This piece joins a reduction gear's output to a fixed vertical shaft in a sun tracker and tells a sensor which half of the turn the body is in. From the gear's output face, 42 mm across with six M3 threads on a 34 mm circle and a 23.96 mm pilot 1 mm high, the shaft's end lies 14.5 mm below; it is 24.96 mm across, with two 4 mm dowels standing out 4 mm on an 18 mm circle and an M10 screw coming up its axis to within 2 mm of the gear's face. A slotted sensor with a 5 mm slot centred 15.5 mm below the gear's face reaches in to 26.5 mm radius, two walls stand 33 mm either side of the axis, and 300 hubs a year must each pass 18 N m and 345 N of thrust inside a sealed body.

Gear, shaft and sensor all need the same axis, so one turned piece of 303 stainless does the three jobs. A 24 mm recess takes the gear's pilot, and a 25 mm socket, 2.5 mm deep, takes the shaft's end. The M10 thread between them draws the hub onto the shaft, with two holes for the dowels.

The gear's screws go through a 4 mm flange. At 18 N m each of the six carries 18/(6 × 0.017) = 176 N. The waist behind them is 27 mm, so their heads fit beside it.

The flag is a disc 64 mm across and 3 mm thick. It clears the walls by 1 mm and has 1 mm each side in the slot. Half its rim is cut back to 23 mm radius, so the sensor is covered for exactly half a turn and always knows which way the origin lies. Six 6.2 mm holes in the disc let the driver reach the screws.

CAD program (build123d, mm):

```python
"""Output hub. Joins the azimuth gear's output to its shaft. Its flag covers half a turn, so that the one sensor always tells on which side the origin lies.
The gear's output face is at z = 37, and the shaft comes from below, with its end at z = 22.5."""

import math
from build123d import *

CLEAR = {2: 2.4, 2.5: 2.9, 3: 3.4, 4: 4.5, 5: 5.5, 6: 6.6, 8: 9, 10: 11}
SLIP = 0.04  # what a spigot or journal is under its bore
EDGE = 0.3
HUB_FROM, HUB_TO, HUB_WAIST_D, HUB_FLANGE_T = 20, 37, 27, 4
DISC_D, DISC_T, DISC_CORE_D, ACCESS_D = 64, 3, 46, 6.2
ELEVATION_GAP, AZIMUTH_GAP = 134, 180  # degrees cut from the rim of the disc: on the tracker's elevation shafts, and on this hub
FLAG_EDGE, AZIMUTH_EDGE = (180 - gap / 2 for gap in (ELEVATION_GAP, AZIMUTH_GAP))  # the discs' edges, to either side of x
OUTPUT_D, OUTPUT_CIRCLE, OUTPUT_PILOT_D, OUTPUT_PILOT_L = 42, 34, 24, 1.5
SHAFT_D = 25
SHAFT_CIRCLE = 18
DOWEL_D = 4
DOWEL_OUT = 4
HUB_SOCKET_L = 2.5
DRAW_SCREW_D = 10
DOWN = (Align.CENTER, Align.CENTER, Align.MAX)
FLIP = Rot(180, 0, 0)


def outline(points, plane=Plane.XY, corner=fillet):
    """A closed sketch through the points; a third number rounds that corner, or chamfers it."""
    with BuildSketch(plane) as sketch:
        Polygon(*(point[:2] for point in points), align=None)
        for x, y, *size in points:
            if size:
                corner(sketch.vertices().sort_by_distance((x, y, 0))[0], *size)
    return sketch.sketch


def turned(points, mode=Mode.ADD, corner=chamfer):
    """Revolves a half section (radius, height, chamfer) about z."""
    revolve(outline(points, Plane.XZ, corner), Axis.Z, mode=mode)


def hole(d, depth):
    """A hole that goes down from each current location."""
    Cylinder(d / 2, depth, align=DOWN, mode=Mode.SUBTRACT)


def polar(radius, angle):
    return radius * math.cos(math.radians(angle)), radius * math.sin(math.radians(angle))


def ring_of(circle, count, z=0, start=0):
    """Places on a bolt circle."""
    return [Pos(*polar(circle / 2, start + 360 * k / count), z) for k in range(count)]


def under(places):
    """The same places, facing down."""
    return [place * FLIP for place in places]


def dowel_sockets():
    """The holes that slide onto the shaft's dowels."""
    hole(DOWEL_D + SLIP / 2, DOWEL_OUT + 0.6)


def output_flange():
    """Half section from the disc's underside on: disc, waist, flange and the seat for the gear's pilot."""
    waist, flange, recess = HUB_WAIST_D / 2, HUB_TO - HUB_FLANGE_T, HUB_TO - OUTPUT_PILOT_L
    return [(DISC_D / 2, HUB_FROM), (DISC_D / 2, HUB_FROM + DISC_T), (waist, HUB_FROM + DISC_T), (waist, flange), (OUTPUT_D / 2, flange),
            (OUTPUT_D / 2, HUB_TO, EDGE), (OUTPUT_PILOT_D / 2, HUB_TO, EDGE), (OUTPUT_PILOT_D / 2, recess), (0, recess)]


def flag_and_holes(edge):
    """The gap in the disc, whose edges switch the sensor, and the holes for the gear's screws and their driver."""
    with BuildSketch(Plane.XY.offset(HUB_FROM)) as gap:
        Polygon((0, 0), polar(2 * DISC_D, edge), (-2 * DISC_D, 0), polar(2 * DISC_D, -edge), align=None)
        Circle(DISC_CORE_D / 2, mode=Mode.SUBTRACT)
        fillet(gap.vertices().sort_by_distance((0, 0, 0))[:2], 3.5)
    extrude(gap.sketch, DISC_T, mode=Mode.SUBTRACT)
    with Locations(ring_of(OUTPUT_CIRCLE, 6, HUB_TO, 30)):
        hole(CLEAR[3], HUB_FLANGE_T)
    with Locations(ring_of(OUTPUT_CIRCLE, 6, HUB_FROM + DISC_T, 30)):
        hole(ACCESS_D, DISC_T)


AZIMUTH_TOP = HUB_FROM + HUB_SOCKET_L

with BuildPart() as hub:
    turned([(0, AZIMUTH_TOP), (SHAFT_D / 2, AZIMUTH_TOP), (SHAFT_D / 2, HUB_FROM, EDGE), *output_flange()])
    flag_and_holes(AZIMUTH_EDGE)
    with Locations((0, 0, HUB_TO)):
        hole(DRAW_SCREW_D, HUB_TO - HUB_FROM)
    with Locations(under(ring_of(SHAFT_CIRCLE, 2, AZIMUTH_TOP))):
        dowel_sockets()

result = hub.part
```
